- Closes the underside of a washing robot's hollow cast base. It comes off for work on the cables.
- Datum: the base's vertical axis, and the floor frame at height 0.
- The seat faces down at height 15 mm, in a round recess of 426 mm diameter. The opening to close is 376 mm across.
- Twelve M6 tapped holes in the seat, evenly spaced on a 404 mm circle, the first on the base's x axis.
- A flat seal, 1.6 mm thick when squeezed, lies between seat and plate.
- Nothing, screw heads included, may touch the floor frame.
- Air inside reaches 0.4 bar above ambient. The pressed area ends at 386 mm diameter.
- Alkaline wash water runs underneath.
- 150 a year.

The air pushes 0.04 × π × 193² = 4,680 N, which is 390 N a screw and no trouble for M6. Bending is what I check. Taken as a disc resting on its screw circle, a plate of thickness t sees 1.24 × 0.04 × (202 / t)². At 6 mm that is 56 MPa, little more than a quarter of the yield of 304 stainless, and the middle bulges by about 1 mm.

The height limits the other side: 1.6 mm of seal, 6 mm of plate and 6 mm of screw head leave 1.4 mm above the frame.

I make it a plain disc, 420 mm across, which leaves 3 mm all round in the recess. The twelve holes are 6.6 mm. Stainless needs no coat in the cleaner, and a flat blank with holes is one laser cut with no tooling.

The part in OpenSCAD (millimetres):

```openscad
// Floor plate.

$fn = 96;

eps = 0.01;
CLEAR_6 = 6.6;
RIM_SCREW = 8;
GASKET_SET = 1.6;
FLOOR_PLATE = 210;
FLOOR_SEAT = 15;
PLATE_T = 6;  // the plates bear the 0.4 bar of the air inside
SCREWS = 12;

rim_level = FLOOR_SEAT - GASKET_SET;

function tenth(x) = round(10 * x) / 10;

// Evenly spaced places round a cover's rim.
function rim_screws(r, count) =
    [for (k = [0 : count - 1]) let (a = 360 * k / count) [tenth(r * cos(a)), tenth(r * sin(a))]];

translate([0, 0, rim_level - PLATE_T])
    difference() {
        cylinder(h = PLATE_T, r = FLOOR_PLATE, $fn = 360);
        for (at = rim_screws(FLOOR_PLATE - RIM_SCREW, SCREWS))
            translate([at[0], at[1], -eps])
                cylinder(h = PLATE_T + 2 * eps, d = CLEAR_6);
    }
```
